- Job: the shoulder shell of a robot arm. It holds two joint drives at right angles and keeps water out (IP67).
- Datum: the point where both drive axes cross; x right, y back, z up.
- Drive faces: one looks left at x = −96, one down at z = −100. Each drive has a Ø146 pilot and an O-ring of 2 mm cord at its root. Eight M6 lie on a 170 mm circle, 22.5° off the x or z direction, with a Ø5 dowel on that circle: at the back on the left face, at the front on the lower one.
- Inside, the motors are Ø110. Their backs reach x = −9 and z = −33, and must be reachable for service.
- Cover: Ø212, centred at (24.5, 0, 24.5), facing 45° up and right. Eight M4 on a 196 mm circle, every 45°.
- A tag plate with two M3, 13 mm apart, sits low on the right at z = −89.
- Load: 840 N·m peak from either drive.
- 1,000 a year; tooling at most €25,000.

The shell is wider inside than its round drive seats, so a steel core could not be drawn out. A sand core can, and its tooling fits the limit. I choose A356 with 5 mm walls, heat-treated to T6.

The outside flows from one barrel into the other, with a bowl under the cover. The slanted opening shows the backs of both drives at once, so one seal serves both.

Metal is left thick only where it works. Each drive seat is a land 18 mm deep, cast 2 mm small on the radius and bored to Ø146. A rebate 1.5 mm deep round its mouth takes the O-ring. Eight bosses of 12 mm diameter stand under the cover seat. Their M4 threads are blind, so no water follows the screws inside.

The two drive faces are milled square to each other, because they set the angle between the joints. A small flat at x = 95 takes the tag plate.

CAD program (build123d, mm):

```python
"""Shoulder housing."""

import math
from bisect import bisect
from functools import cache
from itertools import accumulate
from types import SimpleNamespace as Sizes
from build123d import *

SHOULDER_HEIGHT = 275
SHOULDER = Pos(0, 0, SHOULDER_HEIGHT)
WALL = 5
STOCK = 2
LEAD = 0.5
RING_WIDTH = 13
FACE_PLATE_T = 1.5
O_WIDTH = 2.7
O_DEPTH = 1.5
SEAL_GAP = 4.5
PITCH = {2: 0.4, 2.5: 0.45, 3: 0.5, 4: 0.7, 5: 0.8, 6: 1, 8: 1.25, 12: 1.75}
ENCODER_T = 7
INNER_SEAL_T = 4
BOARD_T = 1.6
LOW_SPACER = 3
HIGH_SPACER = 5
COIL_GAP = 2.5
SHIM_T = 0.15


def drive_size(**sizes):
    s = Sizes(**sizes)
    s.bearing_z = s.cup_length - s.boss_t + 2
    s.bearing_top = s.bearing_z + s.bearing_w
    s.sensor_z = s.bearing_top + s.flange_t
    s.sensor_top = s.sensor_z + s.sensor_t
    s.rim_top = s.sensor_top - SHIM_T * s.rim_shim
    s.board_z = s.sensor_top - LEAD + LOW_SPACER
    s.link_clamp_z = s.board_z + BOARD_T + HIGH_SPACER
    s.stack_top = -s.plate_t - COIL_GAP - s.end_turns
    s.stack_z = s.stack_top - s.stack
    s.back_wall = s.stack_z - s.end_turns - COIL_GAP
    s.motor_z = s.back_wall - s.rear[2] - 1.5
    s.brake_z = s.motor_z - s.brake_t
    s.encoder_z = s.brake_z - ENCODER_T
    s.nose_top = s.cam_w + 2
    s.front_top = s.nose_top - INNER_SEAL_T - 0.5
    s.front_z = s.front_top - s.front[2]
    s.inner_seal = (*s.front[:2], INNER_SEAL_T)
    s.sleeve_r, s.bore_r, s.post_r = s.gear_r + 4, s.tube_r - s.tube_wall, s.hub_r - 3
    s.tube_seat = 3 * s.tube_r  # the guide tube's socket holds its free end clear of the rotor shaft
    s.spoke_r = (s.hub_r + s.rim_r) / 2
    s.lead_r, s.lead_hole = s.stator_r - 2.5 - s.lead_d / 2, s.lead_d + 1.5
    s.plug_r, s.brake_bolts = s.encoder_r - 2.5, min(s.brake_r - 3.5, s.stator_r - 2.5)
    return s


L = drive_size(
    name="L", gear=40, ratio=160, motor_nm=3.2, peak=840, amps=6, brake_nm=5, lead_d=6, tilt=(450, 1750),
    gear_r=67.5, gear_pilot=53.5, spline_w=21, cup_r=50.5, cup_wall=0.9, cup_length=53, boss_r=36, boss_t=8, clamp_t=4, cam_w=15,
    bearing_w=24, race_r=47, pilot_r=19, flange_t=3, tube_r=16, tube_wall=1, front=(35, 44, 5, "6707"), rear=(45, 55, 6, "6709"),
    hub_r=37, rim_r=46.5, sensor_r=60, sensor_t=16, spoke=6, board_r=42, bus_r=30, web_t=12, dowel=5, rim_shim=True,
    nose_r=24.5, seal=(65, 75, 5), plate_t=8, plate_rim=4.5, motor_flange=12, stator_r=52, gap_r=34, rotor_seat=25, stack=34, end_turns=7,
    brake_r=40, brake_t=17, brake_seat=21.5, encoder_r=31, encoder_seat=19.5, register_r=73, flange_depth=18, lip_r=85, plate_bolts=77,
    case=Sizes(m=6, length=80, r=60, n=12, sunk=6.5), cup=Sizes(m=8, length=25, r=28, n=8), hub=Sizes(m=8, length=25), rim=Sizes(m=8, length=25, r=53, n=6),
    cam=Sizes(m=4, length=20, r=28.5, n=4), ring=Sizes(m=6, length=16, r=85, n=8), brake_screw=30,
    grams=Sizes(spline=1080, cup=290, cam=520, outer=1150, inner=900, stator=1280, rotor=400, brake=490, disc=50))


def joint(name, size, centre, way, face, r, seat, housing, link, piece, turns, speed, bulge=None, mark=None, gap=SEAL_GAP):
    j = Sizes(**locals())
    j.plane = Plane(Vector(way) * (face - seat), x_dir=(0, 0, 1) if way[0] else (1, 0, 0), z_dir=way)
    j.frame = centre * j.plane.location
    j.plate_z = seat + RING_WIDTH
    j.skirt_z = j.plate_z + FACE_PLATE_T + gap
    j.mouth, j.ring, j.rim_edge = face, f"{piece} ring", 0
    j.motor_turn = 0 if way[0] else 240  # brings the leads of both motors of a housing out on the same side
    return j


SIDE, DOWN = (-1, 0, 0), (0, 0, -1)
J1 = joint("J1", L, SHOULDER, DOWN, 100, 96, -34, "shoulder", "base", "Shoulder", 210, 130, mark=-90)
J2 = joint("J2", L, SHOULDER, SIDE, 96, 96, -14, "shoulder", "upper arm", "Shoulder", 180, 130, mark=-90)
J1.ring, J1.rim_edge = "Base ring", 0.3  # longer than that of J2: it holds its drive low, so that the brake of J2 passes over the encoder
BOSS_R = 6
BOSS_DEEP = 14
SHOULDER_LID = Sizes(at=(24.5, 0, 24.5), lean=45, r=106, high=61, bolts=98, pairs=[(0, 45), (90, 135), (180, 225), (270, 315)])
TAG_PLATE = Sizes(w=24, h=15, pitch=13)
TAG_FLAT = 95
TAG_Z = -89


def polar(r, degrees):
    return r * math.cos(math.radians(degrees)), r * math.sin(math.radians(degrees))


def circle_of(r, count, start=0):
    return [polar(r, start + 360 * k / count) for k in range(count)]


def staggered(screws):
    return circle_of(screws.r, screws.n, 180 / screws.n)


def front(z, plane=Plane.XY):
    """The plane at z that looks along the axis."""
    return plane.offset(z)


def leaning(at, degrees):
    c, s = polar(1, degrees)
    return Plane(at, x_dir=(c, 0, -s), z_dir=(s, 0, c))


def lid_plane(lid):
    return leaning(lid.at, lid.lean)


def chamfered(corners):
    """The (r, z) points of an outline whose corners are (r, z) or (r, z, chamfer)."""
    points = []
    for before, (r, z, *size), after in zip(corners[-1:] + corners, corners, corners[1:] + corners[:1]):
        toward = lambda p: (r + size[0] * (p[0] - r) / math.dist(p[:2], (r, z)), z + size[0] * (p[1] - z) / math.dist(p[:2], (r, z)))
        points += [toward(before), toward(after)] if size else [(r, z)]
    return points


def half_section(corners):
    with BuildSketch(Plane.XZ) as sketch:
        Polygon(*chamfered(corners), align=None)
    return sketch.sketch


def band(r0, r1, z0, z1, edge=0):
    return [(r, z, edge) if edge else (r, z) for r, z in ((r0, z0), (r1, z0), (r1, z1), (r0, z1))]


@cache
def turned(*corners):
    with BuildPart() as part:
        revolve(half_section(list(corners)), Axis.Z)
    return part.part


def recess(plane, r, deep, above=1):
    """A round seat with its lead-in, sunk into a plane."""
    return plane * turned((0, -deep), (r, -deep), (r, -LEAD), (r + LEAD + above, above), (0, above))


def beyond(plane, r, reach=150):
    return Solid.make_cylinder(r, reach, plane)


def reamed(plane, spots, d, deep, through=False):
    return Sizes(kind="ream", plane=plane, spots=spots, d=d, deep=deep, above=0, through=through, steps=[(d, deep)] + [(d - 0.2, deep + 1)] * (not through))


def tapped(plane, spots, m, deep, through=False, pitch=None):
    pitch = pitch or PITCH[m]
    return Sizes(kind="tap", plane=plane, spots=spots, d=m, deep=deep, above=0, through=through, pitch=pitch, steps=[(m, deep)] + [(m - pitch, deep + 2 * pitch)] * (not through))


def drill(holes):
    """Cuts groups of holes out of the piece that is being built."""
    for step in (0, 1):
        tools = [Solid.make_cylinder(d / 2, deep + h.above, Plane(h.plane.from_local_coords((*spot, h.above)), x_dir=h.plane.x_dir, z_dir=-h.plane.z_dir))
                 for h in holes for d, deep in h.steps[step:step + 1] for spot in h.spots]
        if tools:
            add(tools, mode=Mode.SUBTRACT)


def ease(t):
    t = min(max(t, 0), 1)
    return t * t * (3 - 2 * t)


def blend(a, b, size):
    """Two bodies joined with a fillet of about that size."""
    near = max(size - abs(a - b), 0) / size
    return min(a, b) - near * near * size / 4


def trim(a, b, size):
    """What two bodies share, with its edge rounded."""
    return -blend(-a, -b, size)


def barrel(r, bulge, u, v):
    """A joint's barrel across its axis: a circle, or one with flanks that run out to a wider arc."""
    rho = math.hypot(u, v)
    if not bulge:
        return rho - r
    off = abs((math.degrees(math.atan2(v, u)) - bulge.way + 180) % 360 - 180) - bulge.half
    (along, across), lobe = polar(rho, off), bulge.r - bulge.corner
    slope = (r - bulge.corner) / lobe
    flank = math.sqrt(1 - slope * slope)
    run = flank * along - slope * across
    if off < 0:
        return rho - bulge.r
    if run > flank * lobe:
        return math.hypot(along - lobe, across) - bulge.corner
    return across * flank + along * slope - r if run > 0 else rho - r


def over_lid(lid, x, y, z):
    """Distance from a cover's axis, and height over its seat."""
    c, s = polar(1, lid.lean)
    x, y, z = x - lid.at[0], y - lid.at[1], z - lid.at[2]
    return math.hypot(x * c - z * s, y), x * s + z * c


def housing_form(side, down, down_r, lid, depth, corner, fillet_size):
    """Two barrels at right angles, and a bowl of that depth under the cover."""
    def form(x, y, z):
        rho, high = over_lid(lid, x, y, z)
        k, ball = math.hypot(rho / lid.r, high / depth), math.hypot(rho, max(high, 0)) - lid.r
        bowl = (k - 1) * k / math.hypot(rho / lid.r**2, high / depth**2) if k > 0.01 else -depth
        barrels = blend(trim(barrel(side.r, side.bulge, z, y), x - 15, 40), trim(barrel(down_r, down.bulge, x, -y), z - 25, 40), corner)
        rim = ease(1 + high / 16)
        return (1 - rim) * blend(barrels, bowl, fillet_size) + rim * ball
    return form


def on_skin(form, wall, start, way):
    """Where a ray from inside meets the skin, or the room's face a wall inside it."""
    gap = lambda t: form(*(p + t * q for p, q in zip(start, way))) + wall
    a, fa = 0, gap(0)
    while (fb := gap(b := a + max(-0.7 * fa, 2))) < 0:
        a, fa = b, fb
    for _ in range(6):
        t = a - fa * (b - a) / (fb - fa)
        if abs(ft := gap(t)) < 1e-5:
            break
        a, fa, b, fb = (t, ft, b, fb) if ft < 0 else (a, fa, t, ft)
    return [p + t * q for p, q in zip(start, way)]


def skin_section(form, wall, x, z, x0, z0, x1, z1, per_quarter=12, rays=120):
    """The closed section round (x, z) that runs toward (x0, z0) inside the link's bend and (x1, z1) outside it."""
    inner, outer = Vector(x0 - x, 0, z0 - z).normalized(), Vector(x1 - x, 0, z1 - z).normalized()
    (ax, _, az), (bx, _, bz) = (inner - outer) / 2, (inner + outer) / 2
    spot = lambda t: on_skin(form, wall, (x, 0, z), ((ax + bx * math.cos(t)) * math.cos(t), math.sin(t), (az + bz * math.cos(t)) * math.cos(t)))
    fine = [spot(k * math.tau / rays) for k in range(rays + 1)]
    run = [0, *accumulate(map(math.dist, fine, fine[1:]))]
    count, step = 4 * per_quarter, run[-1] / (4 * per_quarter)
    marks = [step * ((k + per_quarter / 2) % count) for k in range(count + 1)]
    turns = [((i := bisect(run, s) - 1) + (s - run[i]) / (run[i + 1] - run[i])) * math.tau / rays for s in marks]
    tangent = lambda t, on: (Vector(spot(t + 0.005 * on)) - Vector(spot(t))).normalized() * (on * step)
    quarters = [turns[k:k + per_quarter + 1] for k in range(0, count, per_quarter)]
    return Wire([Edge.make_spline([spot(t) for t in q], [tangent(q[0], 1), tangent(q[-1], -1)], parameters=list(range(per_quarter + 1)), scale=False) for q in quarters])


@cache
def lofted(form, rows, wall=0):
    """rows: a section's centre, inner and outer point, and the number of sections since the row before."""
    stations = [rows[0][:6]]
    for a, b in zip(rows, rows[1:]):
        stations += [[p + (q - p) * k / b[6] for p, q in zip(a[:6], b[:6])] for k in range(1, b[6] + 1)]
    for _ in range(8):  # even out the steps
        stations[1:-1] = [[(p + 2 * q + r) / 4 for p, q, r in zip(*three)] for three in zip(stations, stations[1:], stations[2:])]
    return Solid.make_loft([skin_section(form, wall, *station) for station in stations])


def housing(side, down, down_r, lid, depth, corner, fillet_size):
    a, b, r, q, c = side.mouth, down.mouth, side.r, down_r, 1 + corner / 40
    (x0, _, z0), (x1, _, z1), (x, _, z) = (lid_plane(lid).from_local_coords(p) for p in ((-lid.r, 0, 0), (lid.r, 0, 0), (0, 0, lid.r)))
    rows = ((-a - 24, 0, -a - 24, -r, -a - 24, r, 0), (-a + 4, 0, -q - 14 * c, -r, -a, r, 6), (-45, 0, -q - 7 * c, -r - c, x0 + 8, z0 + 8, 13), (-12, -12, -q - 3 * c, -r - 3 * c, x, z, 13),
            (0, -40, -q - c, -r - 7 * c, x1 + 8, z1 + 8, 13), (0, -b - 4, -q, min(-r - 14 * c, -b - 4), q, -b - 4, 13), (0, -b - 30, -q, -b - 30, q, -b - 30, 6))
    return Sizes(side=side, down=down, lid=lid, rows=rows, form=housing_form(side, down, down_r, lid, depth, corner, fillet_size))


SHOULDER_SHELL = housing(J2, J1, J1.r, SHOULDER_LID, 118, 8, 18)


def lid_spots(lid):
    return [polar(lid.bolts, a) for pair in lid.pairs for a in pair]


def lid_bosses(lid):
    return [Solid.make_cylinder(BOSS_R, BOSS_DEEP + STOCK + 2, Plane(lid_plane(lid).from_local_coords((*spot, -BOSS_DEEP)), z_dir=lid_plane(lid).z_dir)) for spot in lid_spots(lid)]


def lid_holes(lid):
    return [tapped(lid_plane(lid), lid_spots(lid), 4, 8.5)]


def ring_dowel(s):
    return [polar(s.ring.r, 90)]


def seat_holes(j):
    """In a housing's face: the screws and the dowel of the ring."""
    s, face = j.size, front(j.seat, j.plane)
    return [tapped(face, staggered(s.ring), s.ring.m, s.ring.m + 5), reamed(face, ring_dowel(s), s.dowel, 6)]


def seat_cuts(j):
    """In a housing's face: the register of the ring, with the recess of its O-ring."""
    s, face = j.size, front(j.seat, j.plane)
    return [beyond(face.offset(j.mouth - j.face), 200), recess(face.offset(-O_DEPTH), s.register_r, s.flange_depth, 0.5), beyond(face.offset(-O_DEPTH), s.register_r + O_WIDTH, 5)]


def housing_room(shell):
    with BuildPart() as room:
        add(lofted(shell.form, shell.rows, WALL))
        for j in (shell.side, shell.down):
            add(j.plane * turned(*band(j.size.register_r - STOCK, (j.bulge or j).r + 12, j.seat - j.size.flange_depth, j.seat + 60)), mode=Mode.SUBTRACT)
        add(lid_bosses(shell.lid), mode=Mode.SUBTRACT)
    return room.part


def make_housing(shell):
    with BuildPart() as part:
        add(lofted(shell.form, shell.rows))
        add(housing_room(shell), mode=Mode.SUBTRACT)
        add(beyond(lid_plane(shell.lid), 140), mode=Mode.SUBTRACT)
        for j in (shell.side, shell.down):
            add(seat_cuts(j), mode=Mode.SUBTRACT)
        drill(seat_holes(shell.side) + seat_holes(shell.down) + lid_holes(shell.lid))
    return part.part


TAG_PLANE = Plane((TAG_FLAT, 0, TAG_Z), x_dir=(0, 1, 0), z_dir=(1, 0, 0))


def plate_spots(plate):
    return [(-plate.pitch / 2, 0), (plate.pitch / 2, 0)]


def tag_holes():
    return [tapped(TAG_PLANE, plate_spots(TAG_PLATE), 3, 6)]


with BuildPart() as part:
    add(make_housing(SHOULDER_SHELL))
    with BuildSketch(TAG_PLANE):
        Rectangle(60, TAG_PLATE.h + 1)
    extrude(amount=5, mode=Mode.SUBTRACT)
    drill(tag_holes())

result = part.part
```
